This part latches one side of an MPO plug in an adapter. Datum: adapter centre, x out toward the port, y from the plug's axis, mm.

- Plug: tab's latching point at x 8.3, y 4.27–4.37; tab 2.4–2.6 wide, up to 1.39 long, bevelled 45 degrees both ways. The plug opens it by 0.45, then slides a sleeve over its back. Arm within y 6.1.
- Housing channel: y 4.8–6.3, 6.05 high, to x 7.2; then y 4.75–6.35, rising at 45 degrees to 7.65 high, to the end face at x 10.1. A side notch, 6.65 high from x 8.975 out to y 7.4, needs closing. The mouth, 12.7 across arcs by 7.85 from x 8.25, stays clear.
- Retaining key: x 1.2–2.1, y 5.9–6.75, full height.
- An opposite insert starts beyond x 0.

Pull 25.9 N briefly, 5.9 N for good; 200 matings; −40 to +85 °C; V-0. Two million a year, used on left and right.

A springy arm in a stiff frame does the job, moulded in unfilled PPSU: tough, V-0 and good for large strain. The frame is 1.45 thick and 6 high. A groove 0.4 deep takes the key and leaves a 1.05 neck.

The arm is 2.5 wide and starts at x 2.6, between 0.7 slits with round ends. It tapers from 1.25 to 1.05 at x 7.2 and thins on into the tab, which spreads the strain. With a rigid root the strain is 1.5 x 1.25 x 0.45 / 5.7² = 2.6%, against about 7% at yield.

The tab is 1.3 long, and a ramp on its back lets the sleeve ride over. A cheek, 1.05 by 6.6, fills the side notch.

The shape is the same top and bottom, so one mould serves left and right. The gate sits on the heel, and the melt runs down the arm without a weld line. The heel stops at x 0.2 to leave room for the gate's stub.

The model, in FreeCAD:

```python
"""Latch insert."""

import FreeCAD as App
import Part
from FreeCAD import Vector

LENGTH, WIDTH, HEIGHT, EDGE = 20.2, 14.8, 9.6, 0.15
END, SIDE, TOP = LENGTH / 2, WIDTH / 2, HEIGHT / 2
MOUTH_D, MOUTH_FLOOR = 12.7, 8.25
GUIDE_D = 9.65
LEAD_IN = 0.25
DATUM, TAB_GAP, TAB_FLAT, TAB_L, TIP_D = 8.3, 8.64, 0.8, 1.3, 10.74
CHEEK_L, CHEEK_H = 1.05, 6.6  # no thinner than the resin fills
FRAME_Y, FRAME_T, FRAME_H = GUIDE_D / 2, 1.45, 6
HEAD_L, HEAD_T, HEAD_H = 2.9, 1.55, 7.6
HEEL, HEEL_FACE, HEEL_FILLET = 0.2, 1.2, 0.1  # the gates' stubs stand free between two heels
GROOVE_END, NECK_T = 2.25, 1.05
ARM_W, ARM_SLIT = 2.5, 0.7
ROOT_T, KNEE_T, END_T = 1.25, 1.05, 0.85  # the arm's taper
ARM_ROOT, ARM_SLOT = GROOVE_END + ARM_SLIT / 2, ARM_W + 2 * ARM_SLIT
TIP_RAMP_L, TIP_RAMP_H = 0.6, 0.35
KEY_T = 0.85
X_AXIS = Vector(1, 0, 0)


def polygon_face(points):
    return Part.Face(Part.makePolygon(points + points[:1]))


def mouth():
    bore = Part.makeCylinder(MOUTH_D / 2, END - MOUTH_FLOOR, Vector(MOUTH_FLOOR, 0, 0), X_AXIS)
    lead_in = Part.makeCone(MOUTH_D / 2 - LEAD_IN, MOUTH_D / 2 + LEAD_IN, 2 * LEAD_IN,
                            Vector(END - 2 * LEAD_IN, 0, 0), X_AXIS)
    return bore.fuse(lead_in)


def head():
    """The outer end of a latch insert: it rises from the frame at 45 degrees, to pass round the mouth."""
    start, low, high = END - HEAD_L, FRAME_H / 2, HEAD_H / 2
    y = FRAME_Y + (FRAME_T - HEAD_T) / 2
    outline = [(start, -low), (start + high - low, -high), (END, -high),
               (END, high), (start + high - low, high), (start, low)]
    return polygon_face([Vector(x, y, z) for x, z in outline]).extrude(Vector(0, HEAD_T, 0))


def latch_arm():
    """A tapered cantilever. It ends in a tab with a ramp on its back, by which the plug's sleeve closes and covers it."""
    tab, back, tip = TAB_GAP / 2, TIP_D / 2, DATUM + TAB_L
    # the tab follows the plug's round side and is bevelled 45 degrees both ways
    outline = [(DATUM + tab - back, back), (DATUM, tab), (DATUM + TAB_FLAT, tab), (tip, tab + TAB_L - TAB_FLAT),
               (tip, back - TIP_RAMP_H), (tip - TIP_RAMP_L, back)]
    profile = polygon_face([Vector(x, y, 0) for x, y in outline])
    end = (
        profile.rotated(Vector(0, 0, 0), X_AXIS, -90)
        .revolve(Vector(0, 0, 0), X_AXIS, 180)
        .common(Part.makeBox(END, SIDE, ARM_W, Vector(0, 0, -ARM_W / 2)))
    )
    outline = [(ARM_ROOT, 0), (MOUTH_FLOOR, 0), (MOUTH_FLOOR, END_T), (END - HEAD_L, KNEE_T), (ARM_ROOT, ROOT_T)]
    beam = polygon_face([Vector(x, FRAME_Y + y, -ARM_W / 2) for x, y in outline]).extrude(Vector(0, 0, ARM_W))
    return end.fuse(beam)


# a flat frame from the heel to the head
frame = Part.makeBox(END - HEEL, FRAME_T, FRAME_H, Vector(HEEL, FRAME_Y, -FRAME_H / 2))
frame = frame.makeChamfer(EDGE, [e for e in frame.Edges if e.CenterOfMass.x < HEEL + EDGE])

# the cheek closes the side of the mouth
cheek = Part.makeBox(CHEEK_L, SIDE - FRAME_Y, CHEEK_H, Vector(END - CHEEK_L, FRAME_Y, -CHEEK_H / 2))

# the arm stands free between slits with round ends
slit_z = (ARM_W + ARM_SLIT) / 2
slit_outline = Part.Wire([
    Part.makePolygon([
        Vector(ARM_ROOT, 0, ARM_SLOT / 2),
        Vector(END - CHEEK_L, 0, ARM_SLOT / 2),
        Vector(END - CHEEK_L, 0, -ARM_SLOT / 2),
        Vector(ARM_ROOT, 0, -ARM_SLOT / 2),
    ]),
    Part.Arc(
        Vector(ARM_ROOT, 0, -ARM_SLOT / 2),
        Vector(ARM_ROOT - ARM_SLIT / 2, 0, -slit_z),
        Vector(ARM_ROOT, 0, -ARM_W / 2),
    ).toShape(),
    Part.makeLine(Vector(ARM_ROOT, 0, -ARM_W / 2), Vector(ARM_ROOT, 0, ARM_W / 2)),
    Part.Arc(
        Vector(ARM_ROOT, 0, ARM_W / 2),
        Vector(ARM_ROOT - ARM_SLIT / 2, 0, slit_z),
        Vector(ARM_ROOT, 0, ARM_SLOT / 2),
    ).toShape(),
])
slits = Part.Face(slit_outline).extrude(Vector(0, SIDE, 0))

# groove for the retaining key
groove = Part.makeBox(GROOVE_END - HEEL_FACE, KEY_T, 2 * TOP, Vector(HEEL_FACE, FRAME_Y + NECK_T, -TOP))
groove = groove.makeFillet(HEEL_FILLET, [e for e in groove.Edges if e.BoundBox.ZLength > TOP])

body = frame.multiFuse([head(), cheek]).cut(mouth()).cut(slits)
result = body.fuse(latch_arm()).removeSplitter().cut(groove)
Part.show(result)
```
